- Carries motor, angle sensor and the lower shaft ends of a servo; 5,000 a year, greased.
- Datum: middle of the lower face, x lengthways, z up.
- Case below, cover above: 40 x 20 mm, openings 37.3 x 17.3 with corners cut 5.1 and rounded 2; 0.7 mm sealing cords; 2 mm screws at (±17.7, ±7.7). The cover holds the upper shaft ends.
- Motor, x 8.6, below: pilot 4 x 0.7, M1.6 threads at y ±5; pinion 3.21 across, up to z 3.75.
- First wheel, x 0.5: 14.1 across, z 2.45 to 3.55. Through it, a shaft in a bush 4 x 1.9, top at z 2.4; 120 N.
- Second gear, x 9.5: journal 2.19, z 5.55 to 7.75; 21 N, pushing toward +x. Its bell, 7 inside, starts at z 3.85.
- Output, x -10: bearing 5 x 11 x 3 from z 3.85; 171 N.
- Sensor, x -10, below: pilot 4.4 x 0.7, 3 mm shaft upward, ears at z -3.4, screws at y ±6.1.

The gears only run well if their centres agree, so a single moulding in PA6-GF30 holds them all. Post, bush seat and tower bore are then sized in one set-up.

The output bearing sits on a 5 mm post, hollow for the sensor's shaft. At its shoulder, 171 N x 1.5 mm over 9.7 mm³ gives 26 MPa. The foot widens to 6.1 mm.

Motor and second gear are only 0.9 mm apart, so the pinion turns inside the tower's foot. A hollow of 7.35 mm radius opens a window there and lets the first wheel down past. It leaves about 0.5 mm beside the tower bore, on the side away from the load. 21 N needs no bush.

The floor is 1.5 mm at the motor end and 2.1 mm under the post. Lips locate case and cover. Six ribs with 0.02 mm of crush take out the cover's play, and two more nest the first wheel during assembly.

The model, in CadQuery:

```python
"""Gear deck."""

import math
import cadquery as cq

length, width, corner_r = 40, 20, 0.8
bottom_h = 3
case_h = 18.7
deck_h = 2.1
case_z = bottom_h
deck_z = case_z + case_h
inside_r = 0.45
seam = 0.2
screw_x = 17.7
screw_y = 7.7
screw_clear = 2.2
joint_wall, joint_corner, joint_r = 1.35, 5.1, 2
lip_play, lip_t, lip_h = 0.08, 0.9, 1
stage_1 = (0.3, 8, 46, 0.5, 0.05)
stage_3 = (0.4, 11, 34, 0.45, 0.04)
stage_4 = (0.5, 10, 32, 0.45, 0.05)


def centres(stage):
    return stage[0] * (stage[1] + stage[2]) / 2


def wheel_of(stage):
    module, _, teeth, shift, backlash = stage
    return module, teeth, -shift, round(module * (teeth + 2 - 2 * shift), 2), backlash / 2


output_x = -10
centre_x = output_x + centres(stage_4)
tower_x = centre_x + centres(stage_3)
motor_x = centre_x + centres(stage_1)
pin_bush = (2.2, 4)
bush_l = 1.9
bush_press = 0.04
bush_wall = 1
ledge_w, ledge_h = 0.5, 0.5
journal_end_gap = 0.2
bore_chamfer = 0.2
first_face = 1.1
first_l = 3.15
second_l = 4.4
third_l = 6.5
thrust_gap = 0.05
deck_bush_z = deck_z + ledge_h
first_z = deck_bush_z + bush_l + thrust_gap
third_z = first_z + first_l + thrust_gap
second_z = first_z + first_face + 0.3
second_pinion_z = third_z + third_l - second_l
second_journal_l = 2.2
lower_bearing = (5, 11, 3)
output_z = second_z
floor_t, upper_lip_h = 1.5, 1.6
crush_r, crush, crush_x, nest_r = 0.4, 0.02, 10, 0.6
post_d, post_foot_d, post_bore = 5, 6.1, 3.3
post_shoulder = output_z - deck_z
post_top = post_shoulder + lower_bearing[2] - 0.1
tower_d, tower_h, tower_top_d, tower_top = 6.4, 4.7, 4.6, second_pinion_z - thrust_gap - deck_z
tower_bore, tower_bore_l = 2.22, second_journal_l + journal_end_gap - thrust_gap
tower_well_d, tower_well_l = 2.05, 0.55  # the cored hole goes on under the reamed bore, and holds grease
chamber_d, chamber_h, scallop_play = 3.9, 3.95, 0.3
pot_screw_y, pot_boss_d, pot_boss_h, pot_screw_pilot, pot_screw_top = 6.1, 3.3, 3.4, 1.35, 1.3
small_screw_clear = 1.8
motor_pilot_d = 4
motor_screw_y = 5
pot_pilot_d = 4.4
pot_pilot_h = 0.7
screw_places = [(sx * screw_x, sy * screw_y) for sx in (-1, 1) for sy in (-1, 1)]


def turned(*profile):
    """A solid of revolution about Z from the (radius, z) corners of its section."""
    return cq.Workplane("XZ").polyline(profile).close().revolve(360, (0, 0, 0), (0, 1, 0))


def register(grow=0):
    """The outline of the case joints, grown or shrunk: its cut corners pass inside the four screws."""
    return (
        cq.Sketch()
        .rect(length - 2 * (joint_wall - grow), width - 2 * (joint_wall - grow))
        .vertices()
        .chamfer(joint_corner + grow * (2 - math.sqrt(2)))
        .reset()
        .vertices()
        .fillet(joint_r + grow)
        .reset()
    )


def lip(height):
    """A locating lip that rises from z = 0, with a lead-in at its tip."""
    root = cq.Workplane("XY").placeSketch(register(-lip_play)).extrude(height * 0.7)
    tip = (
        cq.Workplane("XY", origin=(0, 0, height * 0.7))
        .placeSketch(register(-lip_play))
        .extrude(height * 0.3, taper=30)
    )
    room = cq.Workplane("XY").placeSketch(register(-lip_play - lip_t)).extrude(height)
    return root.union(tip).cut(room)


def pinion_chamber():
    """The motor's pilot hole and the room of its pinion, which opens toward the first wheel."""
    pilot_r = motor_pilot_d / 2 + 0.02
    return turned(
        (0, 0), (pilot_r + 0.2, 0), (pilot_r, 0.2), (pilot_r, floor_t - 0.6),
        (chamber_d / 2, floor_t - 0.5), (chamber_d / 2 - 0.16, chamber_h), (0, chamber_h),
    )


def journal_tower():
    """The tower in which the second gear's lower journal runs, hollowed on one side to let the first wheel down past it."""
    scallop_r = wheel_of(stage_1)[3] / 2 + scallop_play
    tower = turned(
        (0, floor_t), (tower_d / 2, floor_t), (tower_d / 2 - 0.1, tower_h), (tower_top_d / 2, tower_h),
        (tower_top_d / 2 - 0.05, tower_top), (0, tower_top),
    )
    scallop = turned((0, floor_t), (scallop_r - 0.1, floor_t), (scallop_r, tower_top), (0, tower_top))
    return tower.translate((tower_x, 0, 0)).cut(scallop.translate((centre_x, 0, 0)))


# Plate with a lip to each side: full thickness under the output's post, hollowed at the motor's end
part = (
    cq.Workplane("XY")
    .box(length, width, deck_h, centered=(True, True, False))
    .edges("|Z")
    .fillet(corner_r)
    .faces(">Z")
    .edges()
    .chamfer(seam)
)
motor_end = cq.Workplane("XY", origin=(centre_x, 0, 0)).box(length, width, 10, centered=(False, True, False))
tray = (
    cq.Workplane("XY", origin=(0, 0, floor_t))
    .placeSketch(register(-lip_play - lip_t))
    .extrude(deck_h)
    .intersect(motor_end)
    .faces("<X")
    .edges("|Z")
    .fillet(joint_r / 2)
    .faces("<Z")
    .edges()
    .fillet(inside_r)
)
part = part.cut(tray)
part = part.union(lip(upper_lip_h).translate((0, 0, deck_h)))
part = part.union(lip(lip_h).mirror("XY"))

# Crush ribs, which centre the top cover without play and keep the bushes in line
rib_x, rib_y, rib_top = length / 2 - joint_wall + crush - crush_r, width / 2 - joint_wall + crush - crush_r, 0.7 * upper_lip_h
rib = turned((0, 0), (crush_r, 0), (crush_r, rib_top - 0.2), (crush_r - 0.15, rib_top), (0, rib_top))
for x, y in [(-rib_x, 0), (rib_x, 0)] + [(x, y) for x in (-crush_x, crush_x) for y in (-rib_y, rib_y)]:
    part = part.union(rib.translate((x, y, deck_h)))

# Ribs that nest the first wheel, with tower and post, until the third gear's journal comes through it
nest_y = wheel_of(stage_1)[3] / 2 + scallop_play + nest_r
part = part.union(
    cq.Workplane("XY", origin=(centre_x, 0, deck_h))
    .pushPoints([(0, -nest_y), (0, nest_y)])
    .circle(nest_r)
    .extrude(rib_top - 0.1)
)

# Tower of the second gear, with the motor's pinion in its foot
part = part.union(journal_tower())
part = part.cut(pinion_chamber().translate((motor_x, 0, 0)))
bore_r, bore_z = tower_bore / 2, tower_top - tower_bore_l
bore = turned(
    (0, bore_z), (bore_r, bore_z), (bore_r, tower_top - bore_chamfer), (bore_r + bore_chamfer, tower_top), (0, tower_top)
)
part = part.cut(bore.translate((tower_x, 0, 0)))
part = part.cut(
    cq.Workplane("XY", origin=(tower_x, 0, bore_z - tower_well_l)).circle(tower_well_d / 2).extrude(tower_well_l)
)

# Boss of the third gear's lower bush, which stops on a ledge
bush_seat = cq.Workplane("XY", origin=(centre_x, 0, ledge_h))
part = part.union(bush_seat.circle(pin_bush[1] / 2 + bush_wall).extrude(bush_l))
part = part.cut(
    cq.Workplane("XY", origin=(centre_x, 0, ledge_h)).circle((pin_bush[1] - bush_press) / 2).extrude(bush_l)
)
part = part.cut(
    cq.Workplane("XY", origin=(centre_x, 0, 0)).circle(pin_bush[1] / 2 - ledge_w).extrude(2 * ledge_h)
)

# Hollow post of the lower bearing, and the potentiometer's pilot and screw bosses
post = turned(
    (0, deck_h), (post_foot_d / 2 + 0.15, deck_h), (post_foot_d / 2, deck_h + 0.3),
    (post_foot_d / 2 - 0.1, post_shoulder), (post_d / 2, post_shoulder),
    (post_d / 2, post_top - 0.3), (post_d / 2 - 0.2, post_top), (0, post_top),
)
post_hole = turned(
    (0, 0), (pot_pilot_d / 2 + 0.03, 0), (pot_pilot_d / 2 + 0.03, pot_pilot_h + 0.1),
    (post_bore / 2 + 0.07, pot_pilot_h + 0.1), (post_bore / 2, post_top), (0, post_top),
)
part = part.union(post.translate((output_x, 0, 0))).cut(post_hole.translate((output_x, 0, 0)))
pot_boss = turned((0, 0), (pot_boss_d / 2 + 0.06, 0), (pot_boss_d / 2, -pot_boss_h), (0, -pot_boss_h))
pot_screw_hole = turned(
    (0, pot_screw_top), (pot_screw_pilot / 2 - 0.04, pot_screw_top), (pot_screw_pilot / 2, -pot_boss_h), (0, -pot_boss_h)
)
for y in (-pot_screw_y, pot_screw_y):
    part = part.union(pot_boss.translate((output_x, y, 0))).cut(pot_screw_hole.translate((output_x, y, 0)))

# Screw holes
part = part.cut(
    cq.Workplane("XY")
    .pushPoints([(motor_x, -motor_screw_y), (motor_x, motor_screw_y)])
    .circle(small_screw_clear / 2)
    .extrude(floor_t)
)
part = part.cut(cq.Workplane("XY").pushPoints(screw_places).circle(screw_clear / 2).extrude(deck_h))

result = part
```
